Two of these hold an angle grinder by its side-handle holes, one at each side of the gear head, on the arm of a cut-off stand. Datum: the flat seat on the arm; distances run out from it.

- The handle hole's axis lies 73 mm out. The hole is M8 on most grinders and M10 on some.
- The M8 bolt supplied is 16 mm long, under a 1.6 mm washer, and must enter the grinder by at least 8 mm.
- The arm's seat is a raised rim, 19 mm wide and 2.5 mm high, round a slot for an M6 screw. Metal under the screw's washer is 3 mm thick. The screw's axis lies 7 mm outward of the gear head's side face.
- The part slides along the slot to suit the head, then must not turn.
- Load: 15 N of grinder, at worst all on one part.
- Needed: 40,000 a year.

Strength isn't the issue here. The whole 15 N at 73 mm makes 1.1 Nm, and even bent flatwise, a 5.5 x 21 mm section would bear only about 10 MPa. The bolt sets the thickness instead: 16 − 1.6 − 5.5 leaves 8.9 mm in the grinder.

The blade is therefore 5.5 mm thick at the eye, and sweeps up into a foot 14 mm thick and 31 mm wide, which gives a broad seat. Two 2 mm tabs, 19.6 mm apart, straddle the rim and stop the finger turning while it still slides. A boss behind the seat holds an M6 thread. It is tapped 16 mm deep but is whole for only 12.5 mm: there the boss ends, and the tap runs on as an open groove in the blade. An M6 x 16 screw under a 1.6 mm washer enters 16 − 1.6 − 3 = 11.4 mm, so whole thread holds it all the way.

The eye is 10.5 mm wide, so an M10 bolt passes; an M8 needs a spacer. The face toward the grinder is flat.

A380 die casting forms blade, tabs and boss at once, with a slide for the sole. After drilling and tapping it is powder coated.

CAD program (OpenSCAD, mm):

```openscad
// Finger.

$fn = 96;
eps = 0.01;

CORE_DRAFT = 2;
TAP_DRILL = [[4, 3.3], [5, 4.2], [6, 5], [8, 6.8], [10, 8.5]];
ARM_T = 20;
ARM_WALL = 3;
RIM_W = 19;
RIM_H = 2.5;
FINGER_L = 73;
FINGER_W = 31;
FINGER_R = 10.5;
FINGER_T = 5.5;
TAB_GAP = RIM_W + 0.6;
FINGER_FOOT = 14;
FINGER_EYE = 10.5;  // the eye passes an M10 grinder bolt, or an M8 in its spacer
FINGER_HOLES = [[[0, 0, FINGER_FOOT / 2], 6, 18, 16]];  // at, d, depth, thread

// The outline of a belt laid round circles [x, y, r].
module belt(circles) {
    hull()
        for (c = circles)
            translate([c[0], c[1]]) circle(r = c[2]);
}

// A belt extruded upward, its sides drafted inward by taper degrees.
module tapered_belt(circles, height, taper) {
    hull()
        for (c = circles)
            translate([c[0], c[1], 0])
                cylinder(h = height, r1 = c[2], r2 = c[2] - height * tan(taper));
}

// A cored hole that narrows from its root, open at both ends.
module peg(d, length, draft = CORE_DRAFT) {
    translate([0, 0, -eps])
        cylinder(
            h = length + 2 * eps,
            r1 = d / 2 + eps * tan(draft),
            r2 = d / 2 - (length + eps) * tan(draft)
        );
}

// A threaded hole along +X, with the drill's conical tip.
module screw_hole(d, depth, thread) {
    r = lookup(d, TAP_DRILL) / 2;
    rotate([0, 90, 0])
        rotate_extrude()
            polygon([
                [0, -eps], [d / 2, -eps], [d / 2, thread],
                [r, thread], [r, depth], [0, depth + 0.6 * r]
            ]);
}

// X runs from the sole to the eye; the face toward the grinder lies on Z = 0.
module finger_casting() {
    half = FINGER_W / 2 - 1;
    root = ARM_T - ARM_WALL - RIM_H;

    difference() {
        union() {
            difference() {
                tapered_belt(
                    [[-1, -half, 1], [FINGER_L, 0, FINGER_R], [-1, half, 1]],
                    FINGER_FOOT, taper = 1.5
                );

                // Two tabs straddle the slot's rim
                translate([-2, 0, 0])
                    cube([4, TAB_GAP, 3 * FINGER_FOOT], center = true);

                // the blade sweeps up into the sole
                rotate([90, 0, 0])
                    linear_extrude(height = 2 * FINGER_W, center = true)
                        belt([
                            [6, FINGER_T + 3.5, 2],
                            [34, FINGER_T + 5, 5],
                            [100, FINGER_T + 5, 5],
                            [100, 20, 1],
                            [4.5, 20, 1]
                        ]);
            }

            // boss for the screw
            intersection() {
                translate([1, 0, 0])
                    rotate([90, 0, 90])
                        linear_extrude(height = root)
                            belt([[0, FINGER_FOOT / 2, 6], [-5.5, 2, 1], [5.5, 2, 1]]);

                // sloped end
                rotate([90, 0, 0])
                    linear_extrude(height = 2 * FINGER_W, center = true)
                        polygon([
                            [0, 0],
                            [root - 1, 0],
                            [root - 1 - FINGER_FOOT / 10, FINGER_FOOT],
                            [0, FINGER_FOOT]
                        ]);
            }
        }

        translate([FINGER_L, 0, 0])
            peg(FINGER_EYE, FINGER_T, -CORE_DRAFT);
    }
}

difference() {
    finger_casting();

    for (hole = FINGER_HOLES)
        translate(hole[0])
            screw_hole(d = hole[1], depth = hole[2], thread = hole[3]);
}
```
